Needed: 1,000,000 a year of the conductor that joins a screw clamp, a jumper comb and a circuit board in a narrow relay socket. Datum: the terminal's front end corner; distances in mm as (back, in), heights from the case's outer side face.

- Clamp: screw axis 5.4 in, height 3.1. The screw's tip stops 9.3 back; the wire is pressed up from behind with 1,000 N. The surrounding cage is 3.1 wide inside and 4.2 long.
- Comb: tooth 0.8 thick, 4 wide, through a slot centred at (20.75, 9), going inward and leaning 20° to the back.
- Board: 0.8 thick, underside at height 1.2, with a 1.4 hole at (9.7, 16).
- Case: seat at height 1.2 with a 1.5 dowel at (13.9, 12.4); inside faces at heights 0.65 and 5.55.
- Current: 30 mA to the board, up to 6 A from wire to comb.
- Contact faces must stay solderable.

The screw and the board call for faces at right angles, so this is one 0.8 mm strip of brass C260 with a single bend of 0.7 mm inside radius, made in a progressive die and tinned.

- The upright flange ends in a tongue 2.6 mm wide, which leaves 0.25 mm each side in the cage. Its faces lie 9.3 and 10.1 mm back, so the screw's tip and the wire squeeze it directly and it does not bend.
- A 0.8 mm square tail drops from the flange through the board's hole and stands 0.3 mm out below for soldering.
- The flat part lies on the seat, with a 1.8 mm hole over the dowel.
- It ends in a fork leaning 20°. The gap is 0.65 mm, so the tooth spreads each tine 0.075 mm. At about 7 mm length and 0.9 mm depth, that gives some 3.5 N a side.
- With 6 A into a comb, each tine carries 3 A through about 0.68 mm², or 4.4 A/mm² over a short length.

CAD program (build123d, mm):

```python
"""Input bar. The origin is the terminal's corner, at the case's outer side face; X points to the front and Z is the height.
The bar is drawn with +Y inward and mirrored at the end, so in the result inward is -Y."""

from math import cos, radians, sin
from build123d import *

WIDTH = 6.2
SKIN = 0.65
PLAY = 0.1
ROOM = 0.2
MID, RIM = WIDTH / 2, WIDTH - SKIN
SCREW_Y = 5.4
ENTRY_X = -11.5
JUMPER_AT = (-20.75, 9)
JUMPER_SLANT = 20
CAGE_L = 4.2
STROKE = 2.8
PIN_Z = 1.9
CLIP_R = 0.7
BAR_T = 0.8
BAR_R = 0.7
BAR_HOLE = (-13.9, 12.4)
BAR_HOLE_D = 1.8
CORNER = 0.3
BAR_Z = PIN_Z - CLIP_R
BAR_TOP = BAR_Z + BAR_T
TONGUE_X, TONGUE_W, BEND_Y = ENTRY_X + STROKE / 2, 2.6, (10.4, 13.4)
BEND_X, BEND_Z = TONGUE_X - BAR_R, BAR_TOP + BAR_R
CAGE_Y = (SCREW_Y - CAGE_L / 2, SCREW_Y + CAGE_L / 2)
FORK_GAP, FORK_L, TAIL_Y, TAIL_W, TAIL_Z = 0.65, 8.9, 16, 0.8, 0.9


def slanted(along, across):
    """A point measured from the middle of a jumper slot's floor, along the way the comb goes in."""
    s, c = sin(radians(JUMPER_SLANT)), cos(radians(JUMPER_SLANT))
    return JUMPER_AT[0] - along * s + across * c, JUMPER_AT[1] + along * c + across * s


TINE = [(8, 1.6), (1, 1.4), (1, 0.7), (1.6, FORK_GAP / 2), (2.1, FORK_GAP / 2), (2.7, 0.6), (FORK_L, 0.6)]
JUMPER_FORK = [(-18.3, BEND_Y[0]), *(slanted(s, n) for s, n in [(8, 2.6), *TINE, *((s, -n) for s, n in TINE[:0:-1]), (FORK_L + 1.4, -1.65)])]
TONGUE = [(BEND_Y[0] - BAR_T, BEND_Z), (CAGE_Y[1] + 0.7, MID - TONGUE_W / 2), (CAGE_Y[0], MID - TONGUE_W / 2), (CAGE_Y[0], MID + TONGUE_W / 2),
          (CAGE_Y[1] + 0.3, MID + TONGUE_W / 2), (CAGE_Y[1] + 1.2, RIM - ROOM)]
INPUT_FLANGE = [*TONGUE, (TAIL_Y + TAIL_W / 2, RIM - ROOM), (TAIL_Y + TAIL_W / 2, TAIL_Z), (TAIL_Y - TAIL_W / 2, TAIL_Z), (TAIL_Y - TAIL_W / 2, BEND_Z)]
PLATE_INPUT = [*JUMPER_FORK, (-23, 19.2), (-18.8, 19.2), (-17.1, 14.4), (BEND_X - 1, 14.4), (BEND_X, BEND_Y[1])]


def area(a, b, grow=0.0, mode=Mode.ADD):
    """A rectangle between two corners."""
    with Locations(((a[0] + b[0]) / 2, (a[1] + b[1]) / 2)):
        Rectangle(abs(b[0] - a[0]) + 2 * grow, abs(b[1] - a[1]) + 2 * grow, mode=mode)


def outline(points, mode=Mode.ADD):
    turn = sum(a[0] * b[1] - a[1] * b[0] for a, b in zip(points, points[1:] + points[:1]))
    Polygon(*(points if turn > 0 else points[::-1]), align=None, mode=mode)


def blanked(points, sharp):
    """A stamped outline, rounded except where it runs into a bend."""
    with BuildSketch() as blank:
        outline(points)
        fillet([v for v in blank.vertices() if all((Vector(v) - Vector(p)).length > PLAY for p in sharp)], CORNER)
    return blank.sketch


def bar_plate(points):
    return blanked([(BEND_X, BEND_Y[0]), *points], [(BEND_X, y) for y in BEND_Y])


def bar_flange(points):
    return blanked(points, [(BEND_Y[1], BEND_Z)])


def bar(plate, flange):
    """A flat bar with an upright flange, whose tongue lies in the cage under the screw's tip. A jumper's tooth spreads its fork by 0.15."""
    with BuildPart() as strip:
        extrude(Pos(Z=BAR_Z) * bar_plate(plate), BAR_T)
        with BuildSketch(Plane.YZ.offset(BEND_X)):
            area((BEND_Y[0], BAR_Z), (BEND_Y[1], BAR_TOP))
        revolve(axis=Axis((BEND_X, 0, BEND_Z), (0, -1, 0)), revolution_arc=90)
        extrude(Plane.YZ.offset(TONGUE_X) * bar_flange(flange), BAR_T)
        with Locations(BAR_HOLE):
            Hole(BAR_HOLE_D / 2)
    return strip.part


result = mirror(bar(PLATE_INPUT, INPUT_FLANGE), Plane.XZ)
```
